At the gantry's left front corner a control console is bolted to the bridge's end plate. We need a cover for that end plate that comes off without touching the console. Coordinates: y rearward from the gantry's front panel, z up from the bridge's underside.

- End plate: 9.5 mm thick, front edge at y = -406, top at z = 222, behind y = -91 at z = 150. Its underside is at z = 0, ahead of y = -335 at z = -45. M5 threads at (-360, 30) and (-300, 170).
- Console flange: on the same face, 9.5 mm thick, y = -275 to 15, z = 10 to 90. Its post, y = -230 to -30, stands on the flange, so 9.5 mm is free behind it.
- Next cover: begins at y = 40.25, with its lower edge at z = -200. A panel begins above z = 155 from y = 0 rearward.
- Bellows start just inside the end plate; the gap there should be hidden from front and top.

Expect spatter, dust and ten pieces a year.

The console's post leaves only one way out: forward. So the cover is a 1.5 mm sheet that slides through the 9.5 mm gap behind the post. A slot from y = -277 to the rear edge, 84 mm high, lets it pass the flange with 2 mm to spare above and below. Both screws sit ahead of the post, where a key reaches them.

The arm below the slot is 317 mm of sheet without a screw, and below z = 0 with nothing behind it. Left flat, it bends by about 7 mm under a push of 5 N at its end, and can rattle against the post. So a 15 mm lip is folded inward along its lower edge, from y = -402 to -25, which cuts this to under 1 mm. The lip passes 67 mm below the end plate, so the cover still slides off forward.

Two lips, 30 mm deep, are folded inward, one along the front and one along the top. They reach about 19 mm past the end plate and so cover the start of the bellows. They don't meet at the corner, which saves a weld. The front fold stops at z = 220, clear of the top one. If the whole lip stopped there, the top 2 mm of the gap at the bellows would show from the front, so inward of its fold it runs up to z = 223.

Behind the bellows the top edge slopes down to z = 154, under the panel. DC01 folds cleanly at this gauge. The blank is laser-cut, folded, deburred and powder-coated.

The model, in FreeCAD:

```python
"""Left nose cover. It slides off forward, past the console's flange."""

import math
import FreeCAD as App
import Part
from FreeCAD import Vector

T15 = 1.52
CLEAR = {3: 3.4, 4: 4.5, 5: 5.5, 6: 6.6, 8: 9, 10: 11, 12: 13.5, 16: 18}  # ISO 273 clearance holes
SHEET_FIT = 0.25  # half the gap to the next cover
COVER_D = 760
BELLOWS_Y = (-370, -127)
FOLD = 35
BELLOWS_RIM = FOLD + 1
CAP_FRONT, CAP_TOP, CAP_LIP = -412, 226, 30
CAP_EDGE = ((CAP_FRONT + 4, -110), (-20, -110), (20, -200, 20), (380, -200, 20), (420, -150), (680, -150, 20), (700, -50), (830, -50, 20), (830, 130, 20), (COVER_D, 154), (-2, 154), (BELLOWS_Y[1] + BELLOWS_RIM + 5, CAP_TOP - 12))
CAP_SCREWS = ((-360, 30), (-300, 170), (70, 100), (380, 100), (620, 40))  # y, z
CAP_SPLIT = 40  # the left cover parts behind the console's flange
PEDESTAL_Y = -130
PEDESTAL_FLANGE = (290, 80)
PEDESTAL_BOLT_Z = 50
ARM_LIP = 15  # stiffens the arm below the slot
X, Y, Z = Vector(1, 0, 0), Vector(0, 1, 0), Vector(0, 0, 1)
XY = App.Rotation()
YZ = App.Rotation(Y, Z, X)
XZ = App.Rotation(X, Z, Vector(0, -1, 0))


def about(middle, size):
    return middle - size / 2, middle + size / 2


def block(xs, ys, zs):
    """A box between limits; a single number is a size about zero."""
    spans = [about(0, v) if isinstance(v, (int, float)) else sorted(v) for v in (xs, ys, zs)]
    return Part.makeBox(*(b - a for a, b in spans), Vector(*(a for a, b in spans)))


def outline(points):
    """A polygon; a third number rounds that corner."""
    corners = [Vector(p[0], p[1], 0) for p in points]
    edges, ends = [], []
    for i, (p, corner) in enumerate(zip(points, corners)):
        if len(p) == 2:
            ends.append((corner, corner))
            continue
        r = p[2]
        back = (corners[i - 1] - corner).normalize()
        ahead = (corners[(i + 1) % len(corners)] - corner).normalize()
        half = back.getAngle(ahead) / 2
        start = corner + back * (r / math.tan(half))
        end = corner + ahead * (r / math.tan(half))
        middle = corner + (back + ahead).normalize() * (r / math.sin(half) - r)
        edges.append(Part.Arc(start, middle, end).toShape())
        ends.append((start, end))
    for a, b in zip(ends, ends[1:] + ends[:1]):
        edges.append(Part.LineSegment(a[1], b[0]).toShape())
    return Part.Face(Part.Wire(Part.sortEdges(edges)[0]))


def folded(points, t):
    """The section of a sheet bent square to the left: one face runs through the three points, and the metal lies to its left."""
    a, b, c = [Vector(p[0], p[1], 0) for p in points]
    u, v = (b - a).normalize(), (c - b).normalize()
    inside = math.ceil(t)
    far = [c - u * t, b + (v - u) * t, a + v * t]
    return outline([
        (a.x, a.y), (b.x, b.y, inside + t), (c.x, c.y),
        (far[0].x, far[0].y), (far[1].x, far[1].y, inside), (far[2].x, far[2].y),
    ])


def extruded(face, length, origin, rotation):
    """The face, drawn in XY, made solid and set in its place."""
    solid = face.extrude(Vector(0, 0, length))
    solid.Placement = App.Placement(origin, rotation)
    return solid


def make_right_side_cover():
    side = extruded(outline([*CAP_EDGE, (CAP_EDGE[-1][0], CAP_TOP - 4), (CAP_FRONT + 4, CAP_TOP - 4)]), T15, Vector(-T15, 0, 0), YZ)
    front = extruded(folded([(-CAP_LIP, CAP_FRONT), (0, CAP_FRONT), (0, CAP_FRONT + 10)], T15), CAP_TOP - 6 - CAP_EDGE[0][1], Vector(0, 0, CAP_EDGE[0][1]), XY)
    lip = block((-CAP_LIP, -4), (CAP_FRONT, CAP_FRONT + T15), (CAP_TOP - 10, CAP_TOP - 3))  # inward of its fold, the front lip hides the bellows' gap to the top
    top = extruded(folded([(0, CAP_TOP - 10), (0, CAP_TOP), (-CAP_LIP, CAP_TOP)], T15), CAP_EDGE[-1][0] - CAP_FRONT - 6, Vector(0, CAP_EDGE[-1][0], 0), XZ)
    cover = side.multiFuse([front, lip, top]).removeSplitter()
    for y, z in CAP_SCREWS:
        cover = cover.cut(Part.makeCylinder(CLEAR[5] / 2, T15, Vector(0, y, z), Vector(-1, 0, 0)))
    return cover


def left_cover(ys):
    cover = make_right_side_cover().mirror(Vector(0, 0, 0), X)
    return cover.common(block(4 * CAP_LIP, ys, 4 * CAP_TOP))


cover = left_cover((2 * CAP_FRONT, CAP_SPLIT - SHEET_FIT))
foot, heel = CAP_EDGE[0][1] - 4, CAP_EDGE[1][0] - 5  # the arm's lip: its underside, and its rear end
arm_lip = extruded(folded([(0, foot + 10), (0, foot), (ARM_LIP, foot)], T15), heel - CAP_FRONT - 10, Vector(0, heel, 0), XZ)
cover = cover.fuse(arm_lip).removeSplitter()
cover = cover.cut(block(4 * T15, (PEDESTAL_Y - PEDESTAL_FLANGE[0] / 2 - 2, CAP_SPLIT), about(PEDESTAL_BOLT_Z, PEDESTAL_FLANGE[1] + 4)))

result = cover.removeSplitter()
Part.show(result)
```
